Thirty thousand times a year, a pool robot needs the wheel of its filter pump. It lifts 12 m³ of water an hour against 6 kPa, turning anticlockwise seen from above at 2,800 rpm, and may take 0.15 N m. The upright shaft is 8 mm across, with a 1 mm flat over its last 16 mm and an M4 thread in its end. With the datum 8 mm below the shaft's end, the surrounding throat is 64 mm across and runs from 7 mm below to 9 mm above. Fine grit and fibres that pass the filter go through it, in chlorinated water up to 34 °C.

High flow at low pressure calls for an axial wheel. At 62 mm across it leaves about 1 mm to the throat.

Through the ring between hub and tip, 2,800 mm², the water rises at 1.2 m/s. The tip moves at 9.1 m/s and the hub's surface at 2.3 m/s, so water meets the blade at about 7 and 27 degrees. The blades stand a little steeper, near 13 degrees at the tip and 32 at the hub, to do work on it.

Three blades are enough to leave open gaps between them when seen from above. The mould therefore opens straight, with its parting along the middle of each blade. Measured upright, they are 3 mm thick in the middle and 1.4 mm at the edges.

Glass-filled nylon keeps thin blades stiff and resists grit. The 16 mm hub takes the torque on the shaft's flat, and an M4 screw through its top holds it down.

CAD program (CadQuery, mm):

```python
"""Impeller."""

import math
import cadquery as cq

SHAFT = 8
IMPELLER_R = 31


def tan(degrees):
    return math.tan(math.radians(degrees))


def turned(profile):
    """A profile of (radius, z) revolved about the z axis."""
    return cq.Workplane("XZ").polyline(profile).close().revolve(360, (0, 0, 0), (0, 1, 0))


def shaft_seat(mouth, floor):
    """The drafted bore for a motor shaft, which is a close fit at its floor."""
    r = (SHAFT + 0.02) / 2
    flat = SHAFT - 0.98 - r  # toward +x
    spread = (floor - mouth) * tan(0.55)
    bore = turned([(0, mouth), (r + spread, mouth), (r, floor), (0, floor)])
    flatted = (
        cq.Workplane("XY", origin=(0, 0, mouth))
        .moveTo(flat + spread - SHAFT, 0).rect(2 * SHAFT, 2 * SHAFT)
        .workplane(offset=floor - mouth)
        .moveTo(flat - SHAFT, 0).rect(2 * SHAFT, 2 * SHAFT)
        .loft(ruled=True)
    )
    return bore.intersect(flatted)


def blade_section(chord, pitch):
    rise = -chord * tan(pitch)  # it lifts the water when it turns anticlockwise, seen from above
    return [(-chord, -rise - 0.7), (0, -1.5), (chord, rise - 0.7), (chord, rise + 0.7), (0, 1.5), (-chord, -rise + 0.7)]


def blade():
    """One twisted blade of the impeller."""
    return (
        cq.Workplane("YZ", origin=(6, 0, 0))
        .polyline(blade_section(7, 35)).close()
        .workplane(offset=IMPELLER_R + 2 - 6)
        .polyline(blade_section(18, 12)).close()
        .loft(ruled=True)
    )


def make_impeller():
    trimmed = blade().intersect(cq.Workplane("XY").circle(IMPELLER_R).extrude(20, both=True))
    impeller = turned([(0, -8), (7.9, -8), (8, 0), (7.9, 8.5), (6, 11), (0, 11)])
    for angle in (0, 120, 240):
        impeller = impeller.union(trimmed.rotate((0, 0, 0), (0, 0, 1), angle))
    screw_hole = cq.Workplane("XY").circle((4 + 0.6) / 2).extrude(12)
    return impeller.cut(shaft_seat(-9, 8)).cut(screw_hole)


result = make_impeller()
```
